At its tail a robot carries three copper contacts, on which a dock's sprung shoes press to charge it: 48 V, 16 A. Your part holds and insulates them.

Datum is the top of two posts with M5 threads, 100 mm apart, midway between them.

- Contacts: 16.5 mm up, at the middle and 30 mm to each side. Each has a head 20 mm square and 7 thick, a neck of 14 mm and 8.2 long, then an M8 stud pointing inward. The backs of the heads lie 12 mm behind the posts' line, toward the tail.
- The heads must stand proud for the shoes.
- Inside, each stud takes a cable lug, with its cable leaving upward, a spring washer and a nut.
- The nuts are tightened from inside only, and the joints must stay tight for years.
- The body's opening is 132 mm wide, and reaches from 1 mm under the posts' tops to 35 above.

We build 1,000 a year.

Plastic creeps under a screw, and a power joint that clamps plastic works loose. So the wall between head and lug is 8 mm thick and the neck 8.2. The nut clamps the lug against copper alone, and the block only locates the contact.

Acetal insulates, is tough and mills cleanly. At 1,000 a year a mould isn't needed for a block of 124 x 22 x 33 mm.

The outer face has one groove, 20.2 mm high and 4 deep. The square heads lie in it and can't turn while the nuts are tightened, and they stand 3 mm proud for the shoes. Between them 10 mm of air remains, ample for 48 V.

The inner face has a bay 90 mm wide and 10 deep. It is open at the top and bottom, so the cables can leave upward.

Two 5.5 mm holes run down through the solid ends to the posts, outside the bay.

The model, in CadQuery:

```python
"""Charge block. Its origin is level with the posts' tops but 5 mm behind their line; +y points to the tail."""

import cadquery as cq

SIDES = (1, -1)  # left, right
CLEAR = {3: 3.4, 4: 4.5, 5: 5.5, 6: 6.6, 8: 9, 10: 11}
CHARGE_BLOCK, CHARGE_Y, CHARGE_SCREWS, CONTACT_PITCH = (124, 22, 33), 447, (50, 442), 30
CONTACT_GROOVE, TERMINAL_BAY = (94, 4, 6), (90, 10, 7)  # width, depth and corner radius, in the block's outer and inner face
CONTACT_HEAD = (20, 7)
CONTACT_NECK_D = 14
CONTACT_PLAY = 0.2


def both(*points):
    """Each point on the left and on the right."""
    return [(side * x, y) for x, y in points for side in SIDES]


CONTACTS_X = (CONTACT_PITCH, -CONTACT_PITCH, 0)

width, depth, height = CHARGE_BLOCK
face = cq.Workplane("XZ", origin=(0, depth / 2, height / 2))

bay = (
    cq.Workplane("XY", origin=(0, -depth / 2, 0))
    .rect(TERMINAL_BAY[0], 2 * TERMINAL_BAY[1])
    .extrude(height)
    .edges("|Z")
    .fillet(TERMINAL_BAY[2])
)
groove = (
    face.rect(CONTACT_GROOVE[0], CONTACT_HEAD[0] + CONTACT_PLAY)
    .extrude(CONTACT_GROOVE[1])
    .edges("|Y")
    .fillet(CONTACT_GROOVE[2])
)
necks = (
    face.pushPoints([(x, 0) for x in CONTACTS_X])
    .circle((CONTACT_NECK_D + CONTACT_PLAY) / 2)
    .extrude(depth)
)
screws = (
    cq.Workplane("XY")
    .pushPoints(both((CHARGE_SCREWS[0], CHARGE_SCREWS[1] - CHARGE_Y)))
    .circle(CLEAR[5] / 2)
    .extrude(height)
)

result = (
    cq.Workplane("XY")
    .rect(width, depth)
    .extrude(height)
    .edges("|Z")
    .fillet(4)
    .cut(bay)
    .cut(groove)
    .cut(necks)
    .cut(screws)
)
```
